A robot's main joints need a hard end stop in case the controller lets an axis overrun. A stud stands on an aluminium casting and runs into a rubber-like buffer on the next link.

- Screws into an M20 hole, threaded at least 22 mm deep. The seat face is z = 0.
- The buffer is 22 mm across. Its centre meets the stud between z = 29 and z = 34, depending on the joint.
- At the end of normal travel the buffer's face is 13 mm from the stud's axis, and 2 mm of air must remain.
- Worst push with the motor at peak: 1,200 N m at 100 mm, so 12 kN at z = 32.5.
- Room: a wall passes at z = 41. Beside the seat a reducer stands 16.5 mm from the axis.
- It must be replaceable with a spanner after a crash.
- 7,500 a year.

With the buffer 13 mm away and 2 mm of air, the pin can be 22 mm thick. It ends at z = 38, which is at least 4 mm past the buffer's centre and clears the wall.

12 kN at 32.5 mm is 390 N m at the seat. At the pin's root the bending stress is about 300 MPa. The thread's undercut is only 16.8 mm, and alone it would see some 840 MPa, more than tempered 42CrMo4 stands. So there is a 32 mm collar, 6 mm thick, and the stud must be tightened hard so that the collar and the seat take the moment. Whether the aluminium seat stands the full 12 kN without a dent is still to be tested. The collar clears the reducer by 0.5 mm.

The stud is turned from tempered bar, which needs no heat treatment afterwards. Two flats 27 mm apart on the collar take the spanner. Beside the reducer that is not enough: the thread can leave one flat facing it with only 3 mm between them, where no spanner's jaw goes in, and with these flats alone the stud couldn't be changed after a crash. A hexagon on the collar would not do either, as a jaw on the next flat still hits the reducer. So the last 8 mm of the pin, from z = 30, are a hexagon, 19 mm across flats and 21.9 mm over the corners. The reducer ends at z = 13, so a ring spanner goes on from the pin's end, once the joint is turned until the wall is out of the way. The hexagon lies within the 22 mm pin, so the buffer keeps its 2 mm of air. The part is blackened.

The part in FreeCAD (millimetres):

```python
"""Stop stud."""

import FreeCAD as App
import Part
from FreeCAD import Vector

STOP_THREAD = 20
STOP_PIN = 22
STOP_FLATS = 27
STOP_HEXAGON = (19, 30)  # at the pin's end, for a ring spanner: across flats, where it begins

bottom, low, high, end = -21, 0, 6, 38
collar = 32
groove, groove_start = 16.8, -4
edge = 1.2


def half_section(points):
    """A face through points (radius, z), to revolve about z."""
    corners = [Vector(r, 0, z) for r, z in points]
    return Part.Face(Part.makePolygon(corners + corners[:1]))


def spanner_flats(across, z0, z1):
    return [
        Part.makeBox(across / 2, 2 * across, z1 - z0, Vector(x, -across, z0))
        for x in (across / 2, -across)
    ]


def hexagon_flats(across, z0, z1):
    """What the six flats of a hexagon take off a pin."""
    flat = Part.makeBox(across / 2, 2 * across, z1 - z0, Vector(across / 2, -across, z0))
    return [flat.rotated(Vector(0, 0, 0), Vector(0, 0, 1), 60 * k) for k in range(6)]


profile = half_section([
    (0, bottom),
    (STOP_THREAD / 2 - edge, bottom),
    (STOP_THREAD / 2, bottom + edge),
    (STOP_THREAD / 2, groove_start),
    (groove / 2, groove_start),
    (groove / 2, low),
    (collar / 2 - edge, low),
    (collar / 2, low + edge),
    (collar / 2, high - edge),
    (collar / 2 - edge, high),
    (STOP_PIN / 2, high),
    (STOP_PIN / 2, end - edge),
    (STOP_PIN / 2 - edge, end),
    (0, end),
])
stud = profile.revolve(Vector(0, 0, 0), Vector(0, 0, 1), 360)

for flat in spanner_flats(STOP_FLATS, low - 1, high + 1) + hexagon_flats(*STOP_HEXAGON, end + 1):
    stud = stud.cut(flat)

result = stud.removeSplitter()
Part.show(result)
```
